This is the floor of an outdoor camera quadcopter's frame; 500 a year. From the rotor centre, tail toward +y and mirrored in x, 3 mm screws hold: arm blocks at (70.4, −112.9), (57.8, −103.1), (52.9, 29.4), (42.2, 17.5); spacers at (23, −156), (52, −134.5), (79, −107), (40, 78); leg hinges at (68.5, −124), (68.5, −135); battery tray at (40.5, −3), (40.5, 92); power board at (22.5, −68.5), (22.5, −113.5); camera at (30, −128), (30, −148); nose cover at (0, −168), (39, −157), with pegs at (58, −145). The cover leaves room to y = −176. A 70.6 mm wide battery cradle passes through from y = −43.1 to the tail, and 22 x 44 mm air-cooled controllers lie at x = 48 and 73, y = −35. The radio's cable passes through a grommet with a 12 mm groove at (−61, 7), on that side only. Landing puts 45 N and 3 N m on each front hinge, and 55 N up on each rear tray screw.

The rear tray screws decide the material. Each pushes up 14 mm behind a spacer, where the strip beside the cradle has about 9.3 mm of width left next to the screw hole. At 1.5 mm thick that gives 55 × 14 / 3.5 = 220 MPa. 7075-T6 carries this well; 6061 would be close to yielding. The 3 N m at each leg hinge needs a drop test.

Everything lies in one plane, so the plate is laser-cut from sheet and anodised, with no bends. The cradle's slot is 71 mm wide, 0.2 mm clear on each side, and open at the tail. Its two front corners have 5 mm radii. All screw and peg holes are 3.2 mm.

Windows under the controllers and a 34 mm square under the power board let air in; further windows save weight. One of two 12 mm holes takes a cable grommet. The nose stops at y = −174.5, which leaves 1.5 mm to the cover.

CAD program (build123d, mm):

```python
"""Lower plate."""

import math
from build123d import *

MOTOR_XY = 265                      # the four rotor axes stand on a square
ARM_Z = 145                         # arm centres above the ground
FRONT_SWEEP, REAR_SWEEP = 38, 48    # arms against the x axis
PLATE_T, LOWER_T = 2, 1.5
M3_CLEAR = 3.2
FRONT_ARM_L, REAR_ARM_L = 211, 281
ARM_TIP = 25                        # rotor axis to the tube's end
ROOT_SCREWS = (11, 27)              # behind the tube's end
CANOPY_SCREWS = ((23, -156), (52, -134.5), (79, -107))
CHIN_SCREWS = ((-39, -157), (0, -168), (39, -157))
CHIN_PEG = (58, -145)
PLATE_CORNER = 3
LOWER_NOSE = ((21, -174.5), (49, -158.7), (75, -137.5))    # inside the chin
LOWER_PLAN = ((75, -135), (87, -135), (87, 5), (68, 40), (47, 80), (47, 100))
TUNNEL_W, TUNNEL_CORNER = 71, 5     # the battery's cradle passes through the lower plate
LOWER_VENT = (34, 34)               # air for the power board
LOWER_WINDOWS = ((58, -78, 42, 24), (51, -35, 8, 38), (73, -35, 11, 38), (12, -156, 11, 12), (44, -122, 14, 14))
PAYLOAD_HOLES = ((30, -128), (30, -148))                   # camera mount
COLUMN = (40, 78)                   # rear spacers between the plates
RADIO_GROMMET = (-61, 7)
GROMMET_D = 12
TRAY_POSTS = ((40.5, -3), (40.5, 92))
BATTERY = (65, 155, 44)
BATTERY_Y = 42
BATTERY_NOSE = BATTERY_Y - BATTERY[1] / 2
PAD_T = 6
CRADLE_W = 70.6
CRADLE_WALL = 1.6
CRADLE_NOSE = BATTERY_NOSE - PAD_T - CRADLE_WALL
TUNNEL_Y = CRADLE_NOSE - (TUNNEL_W - CRADLE_W) / 2
HINGE_X = 68.5
HINGE_Y = -129.5
FORK_SCREW_PITCH = 11
POWER_Y = -91
POWER_HOLES = 45


def sin(angle):
    return math.sin(math.radians(angle))


def cos(angle):
    return math.cos(math.radians(angle))


def both(*points):
    """Each point and its mirror image across the centre line."""
    return [(side * p[0], *p[1:]) for p in points for side in (-1, 1)]


ROTORS = (("front right", -1, -1, 1, -61), ("front left", 1, -1, -1, 60), ("rear left", 1, 1, 1, -61), ("rear right", -1, 1, -1, 59))
HEADINGS = [math.degrees(math.atan2(sy * sin(sweep), sx * cos(sweep))) for _, sx, sy, _, _ in ROTORS for sweep in [FRONT_SWEEP if sy < 0 else REAR_SWEEP]]
ARM_LENGTHS = [FRONT_ARM_L if sy < 0 else REAR_ARM_L for _, _, sy, _, _ in ROTORS]
TIPS = [Location((sx * MOTOR_XY, sy * MOTOR_XY, ARM_Z), (0, 0, heading)) for (_, sx, sy, _, _), heading in zip(ROTORS, HEADINGS)]
ROOTS = [tip * Pos(-ARM_TIP - length, 0, 0) for tip, length in zip(TIPS, ARM_LENGTHS)]
ROOT_HOLES = [tuple((root * Pos(-back, 0, 0)).position)[:2] for root in ROOTS for back in ROOT_SCREWS]
SPACER_HOLES = both(*CANOPY_SCREWS, COLUMN)
FORK_HOLES = both(*((HINGE_X, HINGE_Y + way * FORK_SCREW_PITCH / 2) for way in (-1, 1)))
POWER_POSTS = both(*((POWER_HOLES / 2, POWER_Y + way * POWER_HOLES / 2) for way in (-1, 1)))


def pierced(outline, windows, holes, thickness=PLATE_T):
    with BuildPart() as part:
        with BuildSketch():
            add(outline)
            for x, y, width, length in windows:
                with Locations((x, y)):
                    RectangleRounded(width, length, min(PLATE_CORNER + 1, width / 2 - 0.2), mode=Mode.SUBTRACT)
            for d, places in holes.items():
                with Locations(*places):
                    Circle(d / 2, mode=Mode.SUBTRACT)
        extrude(amount=thickness)
    return part.part


nose, bow, shoulder = LOWER_NOSE
with BuildSketch() as sketch:
    with BuildLine():
        Line((0, nose[1]), nose)
        ThreePointArc(nose, bow, shoulder)
        Polyline(shoulder, *LOWER_PLAN, (TUNNEL_W / 2, LOWER_PLAN[-1][1]), (TUNNEL_W / 2, TUNNEL_Y), (0, TUNNEL_Y))
        mirror(about=Plane.YZ)
    make_face()
    fillet([v for v in sketch.vertices() if v.Y > shoulder[1] + 1 and abs(v.Y - TUNNEL_Y) > 0.1 and abs(abs(v.X) - shoulder[0]) > 0.1], PLATE_CORNER)
    fillet([v for v in sketch.vertices() if abs(v.Y - TUNNEL_Y) < 0.1 and abs(v.X) > 1], TUNNEL_CORNER)
screws = [*ROOT_HOLES, *SPACER_HOLES, *FORK_HOLES, *POWER_POSTS, *CHIN_SCREWS, *both(CHIN_PEG, *TRAY_POSTS, *PAYLOAD_HOLES)]

result = pierced(sketch.sketch, [(0, POWER_Y, *LOWER_VENT), *both(*LOWER_WINDOWS)], {M3_CLEAR: screws, GROMMET_D: both(RADIO_GROMMET)}, LOWER_T)
```
